Close the rear of a delivery robot's base, and give access to its switch and charging points. Heights are from the floor, depths aft of the drive axle. Two posts, 66 mm either side of the middle, have rear faces at 234 mm with M4 threads 58 and 142 mm up. The base's outline ends 247 mm aft at the deck, 241 mm up, with 85 mm corner radii; it is 434 mm wide there. The deck is lowered in, with its own rear edge at 244 mm. Downward, the base's sides lean out 1.5° to 146 mm, a chamfer leads out to 127 mm, and the skirts flare 2° to a rubber strip 39 mm up, where they lie 14 mm outside the deck's outline. The panel follows them and stands on this strip. Below 148 mm the side skirts end about 168 mm aft; above that, side covers reach halfway round the corners. A 23 mm round switch and a 16 mm charging socket, 52 mm apart and 200 mm up, must sit recessed under a flap. Two charging contacts, 78 and 104 mm up, each have M4 studs 60 mm apart in 7 mm sleeves. About 30 W of electronic heat must escape. The robot works indoors near spilt drinks; 2,000 panels are needed a year.

A curved skin with a pocket, bosses and vents suits one ABS moulding at 2,000 a year. It has 3 mm walls, draws straight aft and is painted.

The lower wings end a few millimetres into the corner's curve, not on the straight side. There the wall already turns about 2° or more from the draw, so it releases without slides.

Switch and socket sit in the floor of a 104 × 44 mm pocket, 21 mm deep. Its rounded ends give the flap's rim an even edge to seal on. Three small holes round the pocket take the flap's studs.

Four hollow bosses reach in to the posts. Their screw heads bear on 2.5 mm floors deep inside, so they do not stand out from the skin. Holes of 7.4 mm pass the contacts' sleeves. Twelve upright slots, 4 × 34 mm, stand beside the pocket and let warm air out.

A plain 3 mm wall would leave the deck no gap: at the top edge its inner face would be 244 mm aft, as is the deck's rear edge, so parts a few tenths oversize would jam. The inner face is therefore cut back to 244.4 mm along its top 4 mm. This gives the deck a gap of 0.4 mm, and leaves a 2.6 mm wall at the top edge.

The model, in build123d:

```python
"""Rear panel."""

import math
from build123d import *

WALL = 3
DECK_Z = 241
DECK_GAP = (0.4, 4)  # behind the deck's rear edge: width, and height of the relief
HALF_W, NOSE_Y, TAIL_Y = 217, -248, 247
NOSE_R, FRONT_R, REAR_R = 900, 105, 85
SKIRT_Z, SKIRT_OUT, SKIRT_TAPER, BAND_TAPER = 39, 14, 2, 1.5
CREASE_LOW = [(-159, 89, 32), (-113, 195, 20), (-46, 196, 16), (8, 127, 22)]  # y, z, radius: foot of the skirt's chamfer
CREASE_HIGH = [(-167, 111, 22), (-133, 216, 32), (-38, 217, 8), (26, 146, 16)]  # its head
LAND = 2  # of the side skirts above the chamfer
SKIRT_END = 6  # past the start of the rear corner, so that the skirt draws off forward
REAR_SEAM, SEAM_RAKE = 45, 1.5  # angle round the rear corner
PORT, PORT_Z, PORT_DEPTH, PORT_PITCH = (104, 44), 200, 20, 52  # service pocket
FLAP_STUDS = [(-20, PORT_Z + 32.5, 4, 5.8), (20, PORT_Z + 32.5, 4, 5.8), (0, PORT_Z - 27.5, 3, 4.2)]  # x, z, stem, barb: two anchors, one catch
DOCK_Z = (78, 104)
DOCK_STUDS = 60
DOCK_SLEEVE = (4.3, 7, 10, 1.5)
PANEL_SCREW_Z = (58, 142)
VENT, VENT_X = (4, 34), range(72, 124, 10)
POST = 12
POSTS = [(95, -104), (-95, -104), (66, 228), (-66, 228)]
X = Vector(1, 0, 0)
Y = Vector(0, 1, 0)
Z = Vector(0, 0, 1)
CUT, COMMON = Mode.SUBTRACT, Mode.INTERSECT
FAR = 400


def tan(degrees):
    return math.tan(math.radians(degrees))


def polar(radius, degrees):
    return radius * math.cos(math.radians(degrees)), radius * math.sin(math.radians(degrees))


def both(half):
    """Corners on the +x side, followed by their mirror images."""
    return [*half, *((-p[0], *p[1:]) for p in half[::-1] if p[0])]


def turn(before, corner, after):
    """The start, middle and end of the arc that rounds a corner (x, y, radius)."""
    p, radius = Vector(corner[:2]), corner[2] if len(corner) > 2 else 0
    if not radius:
        return [p]
    a, b = (Vector(before[:2]) - p).normalized(), (Vector(after[:2]) - p).normalized()
    half = math.acos(a.dot(b)) / 2
    return [p + a * (radius / math.tan(half)), p + (a + b).normalized() * (radius / math.sin(half) - radius), p + b * (radius / math.tan(half))]


def outline(corners, plane=Plane.XY):
    """A sketch through corners (x, y) or (x, y, radius), which faces along the plane's normal."""
    turns = [turn(corners[k - 1], p, corners[(k + 1) % len(corners)]) for k, p in enumerate(corners)]
    edges = []
    for here, following in zip(turns, turns[1:] + turns[:1]):
        if len(here) == 3:
            edges.append(Edge.make_three_point_arc(*here))
        if (following[0] - here[-1]).length > 1e-6:
            edges.append(Edge.make_line(here[-1], following[0]))
    face = Face(Wire(edges))
    return plane.location * (face if face.normal_at().Z > 0 else -face)


def oblong(width, height, radius, plane=Plane.XY, at=(0, 0)):
    x, y = at
    return outline([(x + i * width / 2, y + j * height / 2, radius) for i, j in ((1, -1), (1, 1), (-1, 1), (-1, -1))], plane)


def front(y):
    """The x-z plane at y; it faces forward."""
    return Plane.XZ.offset(-y)


def across(corners):
    """A side view (y, z), drawn right through the robot."""
    return Solid.extrude(outline(corners, Plane.YZ.offset(-FAR)), X * 2 * FAR)


def pin(at, way, d, length, draft=0):
    """A round boss or hole, d across at its start, which widens by its draft."""
    plane = Plane(Vector(at), z_dir=way)
    return Solid.make_cone(d / 2, d / 2 + length * tan(draft), length, plane) if draft else Solid.make_cylinder(d / 2, length, plane)


NOSE_TURN = math.degrees(math.asin((HALF_W - FRONT_R) / (NOSE_R - FRONT_R)))
SIDE_FROM = NOSE_Y + NOSE_R - polar(NOSE_R - FRONT_R, NOSE_TURN)[0]
SIDE_TO = TAIL_Y - REAR_R
NOSE_END = SIDE_FROM - FRONT_R * math.radians(90 - NOSE_TURN)
STATIONS = [NOSE_END - NOSE_R * math.radians(NOSE_TURN), NOSE_END, SIDE_FROM, SIDE_TO, SIDE_TO + REAR_R * math.pi / 2,
            SIDE_TO + REAR_R * math.pi / 2 + HALF_W - REAR_R]


def skirt_out(z):
    return SKIRT_OUT - (z - SKIRT_Z) * tan(SKIRT_TAPER)


def band_out(z):
    return (DECK_Z - z) * tan(BAND_TAPER)


def station(s, out, z):
    """A place on the left half of the base's plan. s runs along the deck's edge, and is y on the straight side."""
    if s <= NOSE_END:
        centre, radius, angle = (0, NOSE_Y + NOSE_R), NOSE_R, math.degrees((s - STATIONS[0]) / NOSE_R) - 90
    elif s <= SIDE_FROM:
        centre, radius, angle = (HALF_W - FRONT_R, SIDE_FROM), FRONT_R, math.degrees((s - SIDE_FROM) / FRONT_R)
    elif s <= SIDE_TO:
        centre, radius, angle = (0, s), HALF_W, 0
    elif s <= STATIONS[4]:
        centre, radius, angle = (HALF_W - REAR_R, SIDE_TO), REAR_R, math.degrees((s - SIDE_TO) / REAR_R)
    else:
        centre, radius, angle = (STATIONS[5] - s, 0), TAIL_Y, 90
    return Vector(*centre, z) + Vector(polar(radius + out, angle))


def curve(points):
    """A line, a level arc or a spline through the points."""
    a, m, b = points[0], points[len(points) // 2], points[-1]
    if (m - a).cross(b - a).length < 1e-6:
        return Edge.make_line(a, b)
    return Edge.make_three_point_arc(a, m, b) if len(points) == 3 else Edge.make_spline(points, parameters=list(range(len(points))))


def ring(spans):
    """The edges all round the base, from the spans of points on its left half."""
    flip = lambda points: [Vector(-p.X, p.Y, p.Z) for p in points[::-1]]
    middle = lambda left, right: [left[0], left[-1], right[-1]]
    return [curve(s) for s in (middle(flip(spans[0]), spans[0]), *spans[1:-1], middle(spans[-1], flip(spans[-1])), *map(flip, spans[-2:0:-1]))]


def plan(out, z):
    """The base's outline at height z."""
    return Face(Wire(ring([[station(s, out, z) for s in (a, (a + b) / 2, b)] for a, b in zip(STATIONS, STATIONS[1:])])))


def rear_zone(gap):
    """The sector of the base that the rear panel takes."""
    dx, dy = polar(FAR / 2, REAR_SEAM)
    x, y = HALF_W - REAR_R, SIDE_TO + SKIRT_Z * tan(SEAM_RAKE) - gap
    return Solid.extrude(outline(both([(x, y), (x + dx, y + dy), (x + dx, FAR + 50)])), Vector(0, -FAR * tan(SEAM_RAKE), FAR))


def panel_wings(gap):
    """Under the side covers, the rear panel reaches forward to the skirts' ends."""
    y, top = SIDE_TO + SKIRT_END - gap, CREASE_HIGH[-1][1] + LAND + 5 * gap
    return across([(y + SKIRT_Z * tan(SEAM_RAKE), 0), (y - (top - SKIRT_Z) * tan(SEAM_RAKE), top - 0.7), (TAIL_Y - 15, top), (FAR, top), (FAR, 0)])


def rear_body(inset, past=0):
    low, high = CREASE_LOW[-1][1], CREASE_HIGH[-1][1]
    with BuildPart() as body:
        loft([plan(out(z) - inset, z) for out, z in ((skirt_out, SKIRT_Z - past), (skirt_out, low), (band_out, high), (band_out, DECK_Z + past))],
             ruled=True)
    return body.part


PORT_FLOOR = TAIL_Y - PORT_DEPTH
PANEL_SCREWS = [(x, y + POST / 2, z) for x, y in POSTS[2:] for z in PANEL_SCREW_Z]


def port(grown, start, end):
    """The service pocket's shape from y = start to end."""
    size = lambda y: (PORT[0] + 2 * (grown + (y - TAIL_Y) * tan(1.5)), PORT[1] + 2 * (grown + (y - TAIL_Y) * tan(1.5)))
    return Solid.make_loft([oblong(*size(y), size(y)[1] / 2 - 1, front(y), (0, PORT_Z)).outer_wire() for y in (start, end)], True)


def rear_bosses():
    """What stands inward from the rear panel."""
    with BuildPart() as bosses:
        add(port(2.5, PORT_FLOOR - 2.5, TAIL_Y + 5))
        add([pin(at, Y, 13, 32, 1) for at in PANEL_SCREWS])
        add(rear_body(WALL / 2), mode=COMMON)
    return bosses.part


with BuildPart() as panel:
    add(rear_body(0))
    add(rear_zone(0) + panel_wings(0), mode=COMMON)
    add(rear_body(WALL, 5), mode=CUT)
    extrude(plan(DECK_GAP[0] - WALL, DECK_Z - DECK_GAP[1]), DECK_GAP[1] + 1, dir=Z, mode=CUT)  # relief for the deck
    add(rear_bosses())
    add(port(0, PORT_FLOOR, TAIL_Y + 10), mode=CUT)
    add([pin((x, y + 2.5, z), Y, 8.6, 40, 1) for x, y, z in PANEL_SCREWS], mode=CUT)
    add([pin(at, Y, 4.5, 2.5) for at in PANEL_SCREWS], mode=CUT)
    add([pin((x, PORT_FLOOR, PORT_Z), -Y, d, 2.5) for x, d in ((-PORT_PITCH / 2, 23.2), (PORT_PITCH / 2, 16.2))], mode=CUT)  # main switch, GX16 socket
    add([pin((x, TAIL_Y, z), Y, DOCK_SLEEVE[1] + 0.4, 20) for x in (-DOCK_STUDS / 2, DOCK_STUDS / 2) for z in DOCK_Z], mode=CUT)
    add([pin((x, TAIL_Y - 4, z), Y, stem + 0.2, 10) for x, z, stem, _ in FLAP_STUDS], mode=CUT)
    extrude([oblong(*VENT, 1.9, front(TAIL_Y + 5), (side * x, PORT_Z)) for side in (1, -1) for x in VENT_X], 12, mode=CUT)

result = panel.part
```
